Design the worm of a small gearbox that swings a robot arm. The arm must stay put when the motor is off. Heights are from the top of the motor's horn, upward along the worm's axis.

It drives a 30-tooth wheel of module 2, 20 degrees, 16 mm wide, with its axle at height 31 and 38 mm from the worm's axis. One worm turn must move the wheel one tooth, as a right-hand thread. The housing's bore is 23 mm.

There is a 6802 bearing (15 bore, inner ring 17.9 outside) at height 5 to 10, free to slide in the housing, and a 608 (8 bore) at 55 to 62, which is held both ways. A 4 mm steel disc lies on the horn and turns the worm by a slot 10.2 mm wide; it must be free to float sideways.

Peaks are 0.87 N m of torque and 367 N of thrust either way. Greased. We build ten a year.

With one start the lead is 6.28 mm on a 16 mm pitch circle, an angle of 7 degrees. At so shallow an angle friction should hold the arm, which a test must confirm.

At ten a year I print the thread in tough resin and turn only the two journals. The thread is 20 mm over its tips and 38 mm long, which covers the wheel's mesh with its ends tapered.

Resin alone is weak at the upper journal: 8 mm outside with a 4.2 mm hole leaves 36 mm², or 10 MPa at full thrust. So the hole takes a steel M4 screw right through, which clamps the 608's inner ring and carries the pull. Its nut sits in a hexagon pocket 8.5 mm deep at the lower end.

The lower journal is 15.05 mm, a press fit in the 6802, below a 17.5 mm collar that touches only the inner ring. Its end is cut to a 10 mm tang for the disc's slot, 0.5 mm clear of the horn.

The part in CadQuery (millimetres):

```python
"""Worm."""

import cadquery as cq
from math import copysign, cos, pi, radians, tan

PLAY, SLIP, LEAD_IN = 0.3, 0.15, 0.5  # a side where prints run; a side where they only fit together; chamfer
PRESS = 0.05
NUTS = {4: (7, 3.2), 6: (10, 5.2), 8: (13, 6.8)}
BEARINGS = {"6808": (40, 44.5, 52, 7), "6802": (15, 17.9, 24, 5), "6803": (17, 19.9, 26, 5), "688": (8, 10.6, 16, 5), "608": (8, 12.5, 22, 7)}  # bore, inner ring, outside, width
SHOULDER_Z = -51
WORM_M = 2
WORM_D = 16
WORM_L = 38
BACKLASH = 0.5
WORM_HORN = -82
WORM_FLOAT = 0.5
WORM_SEAT = -27
WORM_FOOT = -77
WORM_NUT = -73
COUPLING_T = 4
TANG = 10
RING_SLIP = 0.03


def boss(d, a, b):
    return cq.Workplane("XY", origin=(0, 0, a)).circle(d / 2).extrude(b - a)


def turned(*profile):
    """Revolves a profile of (radius, z)."""
    return cq.Workplane("XZ").polyline(profile).close().revolve(360, (0, 0, 0), (0, 1, 0))


def peg(d, root, tip):
    """A round peg or spigot with a lead-in at its tip."""
    return turned((0, root), (d / 2, root), (d / 2, tip - copysign(LEAD_IN, tip - root)), (d / 2 - LEAD_IN, tip), (0, tip))


def helix_turns(section, lead, start, count):
    """Turns of a right-hand thread; section is (radius, z) about the thread's middle, which crosses +x at z = start."""
    path = cq.Wire.makeHelix(lead, lead, section[0][0])
    turn = cq.Workplane("XZ").polyline(section).close().sweep(path, isFrenet=True)
    return [turn.translate((0, 0, start + k * lead)) for k in range(count)]


def trapezium(r0, w0, r1, w1):
    return [(r0, -w0 / 2), (r1, -w1 / 2), (r1, w1 / 2), (r0, w0 / 2)]


WORM_LEAD = pi * WORM_M


def gap(r):
    return WORM_LEAD / 2 + BACKLASH / 2 + 2 * (r - WORM_D / 2) * tan(radians(20))


def make_worm():
    """z = 0 on the horn; the thread's groove crosses +x level with the wheel's axis. It runs in a bearing at each end, of which the upper takes the thrust both ways; its tang takes only torque."""
    mid, top, (journal, *_, width) = SHOULDER_Z - WORM_HORN, WORM_SEAT - WORM_HORN, BEARINGS["608"]
    tip, root, (foot, ring, _, foot_w) = WORM_D + 2 * WORM_M, WORM_D - 2.5 * WORM_M, BEARINGS["6802"]
    shoulder, tang_root = WORM_FOOT + foot_w - WORM_HORN, COUPLING_T + WORM_FLOAT
    low, high = mid - WORM_L / 2, mid + WORM_L / 2

    # one start
    worm = boss(tip, mid - 5 * WORM_LEAD, mid + 5 * WORM_LEAD)
    section = trapezium(root / 2, gap(root / 2), tip / 2 + 0.4, gap(tip / 2 + 0.4))
    for turn in helix_turns(section, WORM_LEAD, mid - 4 * WORM_LEAD, 8):
        worm = worm.cut(turn)
    worm = worm.intersect(
        turned(
            (0, low),
            (root / 2 + 1, low),
            (tip / 2 + 1, low + 4.5),
            (tip / 2 + 1, high - 2),
            (root / 2 + 1, high),
            (0, high),
        )
    )

    worm = worm.union(boss(ring - 0.4, shoulder, low))
    worm = worm.union(peg(foot + PRESS, shoulder, WORM_FLOAT))
    for side in (-1, 1):
        flat, lead = side * TANG / 2, side * (TANG / 2 - PLAY)
        worm = worm.cut(
            cq.Workplane("YZ")
            .polyline([
                (lead, WORM_FLOAT),
                (flat, WORM_FLOAT + PLAY),
                (flat, tang_root),
                (side * foot, tang_root),
                (side * foot, WORM_FLOAT),
            ])
            .close()
            .extrude(foot, both=True)
        )

    worm = worm.union(boss(root - 0.2, high, top))
    worm = worm.union(peg(journal - RING_SLIP, top, top + width - PLAY))
    worm = worm.cut(cq.Workplane("XY").polygon(6, (NUTS[4][0] + SLIP) / cos(pi / 6)).extrude(WORM_NUT - WORM_HORN))
    return worm.cut(boss(4.2, 0, top + width))  # for the steel screw that is its core and clamps the bearing


result = make_worm()
```
